On top of a welding carriage's turning platform, a smooth knob stem 19 mm across ends just above a 31 mm hole, which lies right over the main bearings. Sixty times a year we need a part that closes this hole against spatter and grinding dust and lets the stem turn and lift out freely. Taking the floor of the platform's recess as datum (54 mm across, 1 mm deep), the stem's lower end is 4 mm up, a fixed 30 mm spindle ends 3.5 mm below, and four M3 threads, 5 mm deep, lie on a radius of 19.5 mm. There is no load beyond a knock from a tool.

The hole has to be closed round a stem that turns, so the guard is a plain ring with a close bore. It is turned from 6061 bar. The bore is 20 mm, which leaves 0.5 mm round the stem. The ring stands 10 mm high, so the stem's end is 6 mm down inside it, and dust meets a long narrow gap instead of an open edge.

A pilot 30.6 mm across and 2 mm deep drops into the platform's hole and centres the ring. It ends 1.5 mm above the spindle. The outside is 50 mm, which covers the hole and leaves 2 mm of the recess free all round. Four counterbores 3 mm deep sink the M3 heads flush, so nothing catches a glove at the knob.

The part in build123d (millimetres):

```python
"""Collar."""

import math
from build123d import *

CLEAR = {3: 3.4, 4: 4.5, 5: 5.5, 6: 6.6, 8: 9}
SEAT = {3: 6, 4: 7.5, 5: 9.5, 6: 11, 8: 14}  # counterbores for ISO 4762 heads
LEAD_IN = 0.5
UP = (0, 0, 1)


def polar(radius, angle, *z):
    return (radius * math.cos(math.radians(angle)), radius * math.sin(math.radians(angle)), *z)


def circle_of(count, radius, first):
    return [polar(radius, first + k * 360 / count) for k in range(count)]


def at_z(z, spots):
    return [(x, y, z) for x, y in spots]


DECK_HOLE = 31
COLLAR_D, COLLAR_T, COLLAR_BORE, COLLAR_PILOT, COLLAR_SCREWS = 50, 10, 20, 2, circle_of(4, 19.5, -8)
BELOW = (Align.CENTER, Align.CENTER, Align.MAX)


def facing(spots, out, frame=Location()):
    """A place at each spot, with its z pointing out of the face."""
    return [frame * Plane(origin=p, z_dir=out).location for p in spots]


def turned(*points):
    """A half section through (radius, z); a third number chamfers that corner."""
    corners = []
    for before, p, after in zip(points[-1:] + points[:-1], points, points[1:] + points[:1]):
        here = Vector(*p[:2])
        corners += [here + (Vector(*q[:2]) - here).normalized() * p[2] for q in (before, after)] if len(p) > 2 else [here]
    with BuildSketch(Plane.XZ) as sketch:
        Polygon(*corners, align=None)
    return sketch.sketch


def drill(spots, out, d, depth):
    with Locations(*facing(spots, out)):
        Cylinder(d / 2, depth, align=BELOW, mode=Mode.SUBTRACT)


def counterbore(spots, out, size, seat, depth):
    drill(spots, out, CLEAR[size], depth)
    drill(spots, out, SEAT[size], seat)


pilot = (DECK_HOLE - 0.4) / 2
with BuildPart() as part:
    revolve(turned((COLLAR_BORE / 2, -COLLAR_PILOT), (pilot, -COLLAR_PILOT, LEAD_IN), (pilot, 0), (COLLAR_D / 2, 0, LEAD_IN), (COLLAR_D / 2, COLLAR_T, LEAD_IN),
                   (COLLAR_BORE / 2, COLLAR_T, LEAD_IN)), Axis.Z)
    counterbore(at_z(COLLAR_T, COLLAR_SCREWS), UP, 3, 3, COLLAR_T)

result = part.part
```
